Background: in a small quadcopter this wheel takes the drive from a motor pinion and passes it up to a propeller. Datum: rotor axis, z from the floor, mm.

- Pinion: 9 teeth, module 0.3, 20°, profile shift +0.3, z 24.2 to 27.4, axis 5.85 away. The wheel is lowered into mesh and turns at 0.3 times its speed.
- Steel shaft: 1.5 across, knurled from z 24.6 to 27.2, top at z 31.8. It carries the lift down to its bearings.
- Bearing bush: 3 across, top at z 24.1.
- Housing: 9.8 across inside, floor at z 24.
- Propeller hub: its seat is at z 35, and a 1.2 screw comes down through it to z 32.3. The propeller must not slip, and must come off with a screwdriver.
- Up to 13,000 rpm, 4.6 mN m when stalled, 0.19 N of lift.
- Quantity: 400,000 a year.

Acetal slides well on a nylon pinion and moulds accurately. Thirty teeth with a shift of −0.3 are 9.4 mm across, which leaves 0.2 mm to the housing. They are 0.1 mm thinner than theory for backlash, and bevelled below so that they drop into mesh.

Under a 0.8 mm web the wheel is pocketed between four spokes. This keeps the sections thin and even, so the teeth shrink evenly. A short hub runs on the bush, clear of the floor.

The wheel and the propeller's post are one piece, which saves a joint. The post is 2.9 mm across at its root, with a 0.3 mm fillet. Its 1.47 mm bore presses onto shaft and knurl, and the steel stiffens it up to z 31.8. Above the shaft, two flats 2.3 mm apart carry the torque, and a 0.95 mm pilot hole takes 2.7 mm of the screw.

The part in FreeCAD (millimetres):

```python
"""Gear wheel."""

import FreeCAD as App
import Part
from FreeCAD import Vector
from math import acos, cos, pi, radians, sin, tan

MODULE, PRESSURE_ANGLE, PROFILE_SHIFT, DEDENDUM = 0.3, 20, 0.3, 1.45
BACKLASH, TOOTH_LEAD = 0.1, 0.3  # the backlash comes off the wheel, so that the pinion's tips keep a land of 0.1
WHEEL_TEETH = 30
MOTOR_TOP = 23
WHEEL_BOTTOM, WHEEL_TOP, WHEEL_WEB = 25.4, 27.2, 0.8
WHEEL_RIM_R, WHEEL_HUB_R, SPOKES, SPOKE_WIDTH = 3.2, 1.6, 4, 0.6
POST_D = 2.9
POST_FLATS = 2.3
POST_TOP = 35
POST_ROOT_R = 0.3
SHAFT_D = 1.5
SHAFT_TOP = 31.8
BUSH_PROUD = 0.1
WHEEL_PRESS = 0.03
PILOT_D = 0.95
WALL = 1
DRAFT = 1
GAP = 0.1
DECK_TOP = MOTOR_TOP + WALL


def peg(d, root, tip, draft=DRAFT):
    """A boss or core pin, d across at the height root, drafted toward tip."""
    height = abs(tip - root)
    return Part.makeCone(d / 2, d / 2 - height * tan(radians(draft)), height, Vector(0, 0, root), Vector(0, 0, tip - root))


def teeth(count, shift, thinned=0):
    """Involute spur teeth; the first one points along +x."""
    pitch_r, angle = MODULE * count / 2, radians(PRESSURE_ANGLE)
    base_r, tip_r, root_r = pitch_r * cos(angle), pitch_r + MODULE * (1 + shift), pitch_r - MODULE * (DEDENDUM - shift)
    thick = MODULE * (pi / 2 + 2 * shift * tan(angle)) - thinned
    low = max(base_r, root_r + 0.1)

    def involute(a):
        return tan(a) - a

    def half(r):
        return thick / 2 / pitch_r + involute(angle) - involute(acos(min(base_r / r, 1)))

    def at(r, way, n):
        a = 2 * pi * n / count + way * half(r)
        return Vector(r * cos(a), r * sin(a), 0)

    edges = []
    for k in range(count):
        edges += [
            Part.makeLine(at(root_r, -1, k), at(low, -1, k)),
            Part.Arc(at(low, -1, k), at((low + tip_r) / 2, -1, k), at(tip_r, -1, k)).toShape(),
            Part.makeLine(at(tip_r, -1, k), at(tip_r, 1, k)),
            Part.Arc(at(tip_r, 1, k), at((low + tip_r) / 2, 1, k), at(low, 1, k)).toShape(),
            Part.makeLine(at(low, 1, k), at(root_r, 1, k)),
            Part.makeLine(at(root_r, 1, k), at(root_r, -1, (k + 1) % count)),
        ]
    return Part.Face(Part.Wire(edges))


def tooth_lead(count, shift, end):
    """The ring that bevels a gear's teeth at the face end; the gear lies above it."""
    tip_r = MODULE * (count / 2 + 1 + shift)
    base, height = Vector(0, 0, end - TOOTH_LEAD / 2), TOOTH_LEAD / 2 + TOOTH_LEAD * 4 / 3
    ring = Part.makeCylinder(tip_r + 1, height, base)
    ring = ring.cut(Part.makeCone(tip_r - 2 * TOOTH_LEAD, tip_r + TOOTH_LEAD / 2, height, base))
    seam_between_teeth = 180 / count
    return ring.rotated(Vector(0, 0, 0), Vector(0, 0, 1), seam_between_teeth)


def post():
    """The wheel's post, round over the steel shaft and with two flats above it."""
    x, low = POST_FLATS / 2, SHAFT_TOP
    stalk = peg(POST_D, WHEEL_TOP, POST_TOP, 0.55)
    for side in (1, -1):
        flat = [(x + 0.5, low), (x + 0.03, low + 0.6), (x, POST_TOP + GAP), (x + 0.5, POST_TOP + GAP)]
        points = [Vector(side * u, -POST_D, z) for u, z in flat]
        face = Part.Face(Part.makePolygon(points + points[:1]))
        stalk = stalk.cut(face.extrude(Vector(0, 2 * POST_D, 0)))
    return stalk


def make_gear_wheel():
    hub_bottom, web, r = DECK_TOP + BUSH_PROUD, WHEEL_TOP - WHEEL_WEB, (SHAFT_D - WHEEL_PRESS) / 2
    wheel = teeth(WHEEL_TEETH, -PROFILE_SHIFT, BACKLASH).extrude(Vector(0, 0, WHEEL_TOP - WHEEL_BOTTOM))
    wheel.translate(Vector(0, 0, WHEEL_BOTTOM))
    wheel = wheel.cut(tooth_lead(WHEEL_TEETH, -PROFILE_SHIFT, WHEEL_BOTTOM))

    # pockets between the spokes
    pockets = Part.makeCylinder(WHEEL_RIM_R, web - WHEEL_BOTTOM, Vector(0, 0, WHEEL_BOTTOM))
    for k in range(SPOKES):
        spoke = Part.makeBox(2 * WHEEL_RIM_R, SPOKE_WIDTH, web - WHEEL_BOTTOM, Vector(0, -SPOKE_WIDTH / 2, WHEEL_BOTTOM))
        spoke.rotate(Vector(0, 0, 0), Vector(0, 0, 1), 360 / SPOKES * k)
        pockets = pockets.cut(spoke)
    wheel = wheel.cut(pockets)

    wheel = wheel.fuse(peg(2 * WHEEL_HUB_R, web + 0.1, hub_bottom)).removeSplitter()
    wheel = wheel.fuse(post()).removeSplitter()
    post_root = [e for e in wheel.Edges if isinstance(e.Curve, Part.Circle) and abs(e.Curve.Radius - POST_D / 2) < 0.001]
    wheel = wheel.makeFillet(POST_ROOT_R, post_root)

    bore = Part.makeCone(r + 0.2, r, 0.3, Vector(0, 0, hub_bottom))
    bore = bore.fuse(Part.makeCylinder(r, SHAFT_TOP - hub_bottom - 0.3, Vector(0, 0, hub_bottom + 0.3)))
    wheel = wheel.cut(bore)
    return wheel.cut(peg(PILOT_D, POST_TOP + 0.1, SHAFT_TOP - 0.1, 0.5))


result = make_gear_wheel()
Part.show(result)
```
